Inside a robot joint, this ring ties the gear's fixed side to the housing and centres the motor. Distances run rearward from the back of the gear's fixed ring, which is 84.97 mm across with sixteen M4 threads on a 77 mm circle. The housing's wall starts at 5 mm, with a 91 mm bore and twelve 4.5 mm holes on a 98 mm circle. In front of the wall the housing's bore is 110.4 mm. A motor sleeve with a 78 mm bore seats at 10 mm, held by four M2.5 rods on an 85 mm circle. A 45 × 4 mm shaft seal starts at 0, and a 47 × 7 mm bearing at 5 mm. Twelve M4 screws with 7 mm heads must pass through along the axis, on a 102 mm circle. The torque reaches 270 N m in a stop. 900 a year.

All the centring faces belong to one axis, so the ring is turned, then drilled and notched. I choose 7075-T6 because the full torque passes through short threads and 5.5 mm of metal under the screw heads.

An 85 mm recess, 3 mm deep, sits on the gear's ring. Behind it follow the seal's seat, the bearing's seat at 47.025 mm to be bonded, a 90.94 mm pilot for the housing and a 77.97 mm one for the motor sleeve.

The passing screws and the housing's screws want nearly the same circle. Twelve notches, 12 mm wide, let the 7 mm heads through. The lugs left between them are 13.6 mm wide at the screw circle and 8 mm thick, which gives M4 two diameters of thread.

At 3 N m an M4 clamps with about 3.75 kN. With a friction of 0.15 the lugs hold 12 × 3,750 × 0.15 × 0.049 = 331 N m, and the sixteen gear screws 346.

The part in CadQuery (millimetres):

```python
"""Large gear flange. Centres the motor on the circular spline, the gear's fixed ring. The housing bolts to its lugs, and the passing screws are driven between them.
z runs rearward; the back of the gear's fixed ring lies at z = 40."""

import math
import cadquery as cq

EDGE = 0.4
FIT = 0.06
SEAT_FIT = 0.025

# housing and output
screw, count, flange = 4, 12, 6
lugs_z, notch, mount_circle = (37, 45), 12, 98
# hat-type strain wave unit, with the mounting faces of an SHG-25-2SO
gear_d, gear_l = 110, 22
spline_d, spline_t, spline_circle, spline_count = 85, 12, 77, 16
# motor, on two 6807 bearings
sleeve, ball_d, ball_w, seal_d, seal_w, stator = 90, 47, 7, 45, 4, 80
# brake, encoders and drive board
board_screw = 2.5
NOTCH_R = 3

# stations along the axis, screw circles and seats
face = flange + gear_l + spline_t
front_ball = face + seal_w + 1
wall = front_ball + ball_w
sleeve_z = wall - 2
spline_seat = sleeve_z - screw - 0.5
board_circle = (sleeve + stator) / 2
pilot = sleeve + 1
ball_seat = ball_d + SEAT_FIT  # G7

PITCH = {2.5: 0.45}
CLEAR = {4: 4.5}
HEAD = {4: (7, 3)}  # ISO 4762: head, key
DRILL_POINT = 140


def stepped(z, *steps):
    """A contour of (diameter, z) that starts at z and runs through steps of (diameter, z where it ends)."""
    contour = []
    for d, to in steps:
        contour += [(d, z), (d, to)]
        z = to
    return contour


def broken(outside, inside, edge=EDGE):
    """The closed (radius, z) outline of a turned piece, with a lead-in chamfer on each square outer corner."""
    ring = [cq.Vector(d / 2, z) for d, z in outside + inside[::-1]]
    outline = []
    for a, b, c in zip(ring[-1:] + ring, ring, ring[1:] + ring[:1]):
        u, v = b - a, c - b
        size = min(edge, 0.35 * u.Length, 0.35 * v.Length)
        square = u.normalized().cross(v.normalized()).z > 0.95
        outline += [b - u.normalized() * size, b + v.normalized() * size] if square and b.x > 0 and size > 0.25 else [b]
    return [(p.x, p.y) for p in outline]


outside = stepped(lugs_z[0], (gear_d - 0.4, lugs_z[1]), (pilot - FIT, sleeve_z), (stator - 2 - FIT / 2, wall))
inside = stepped(lugs_z[0], (spline_d, face), (seal_d, face + seal_w), (seal_d - 2.4, front_ball), (ball_seat, wall))
body = cq.Workplane("XZ").polyline(broken(outside, inside)).close().revolve(360, (0, 0, 0), (0, 1, 0))

# Milled in from the rim, down to the radius floor.
floor = sleeve / 2
notches = (
    cq.Workplane("XY")
    .polarArray(floor + notch, 180 / count, 360, count)
    .rect(2 * notch, notch)
    .extrude(wall)
    .edges("|Z")
    .fillet(NOTCH_R)
)
body = body.cut(notches)

# housing screws, tapped through the lugs
body = (
    body.faces("<Z")
    .workplane(origin=(0, 0, 0))
    .polarArray(mount_circle / 2, 0, 360, count)
    .hole(screw)
)

# spline screws, with their heads sunk into the wall
body = (
    body.faces(">Z")
    .workplane(origin=(0, 0, 0))
    .polarArray(spline_circle / 2, 180 / spline_count, 360, spline_count)
    .cboreHole(CLEAR[screw], HEAD[screw][0] + 0.5, wall - spline_seat)
)

# blind taps for the drive board
depth = 2 * board_screw + 1
drill = round(board_screw - PITCH[board_screw], 2)
drilled = depth + 1.7 * PITCH[board_screw]  # Depth of the drill's full diameter.
tip = drill / 2 / math.tan(math.radians(DRILL_POINT / 2))
tap = (
    cq.Workplane("XZ")
    .polyline([
        (0, 0),
        (board_screw / 2, 0),
        (board_screw / 2, -depth),
        (drill / 2, -depth),
        (drill / 2, -drilled),
        (0, -drilled - tip),
    ])
    .close()
    .revolve(360, (0, 0, 0), (0, 1, 0))
    .val()
)
taps = (
    cq.Workplane("XY", origin=(0, 0, sleeve_z))
    .polarArray(board_circle / 2, 45, 360, 4)
    .eachpoint(lambda loc: tap.moved(loc))
)

result = body.cut(taps)
```
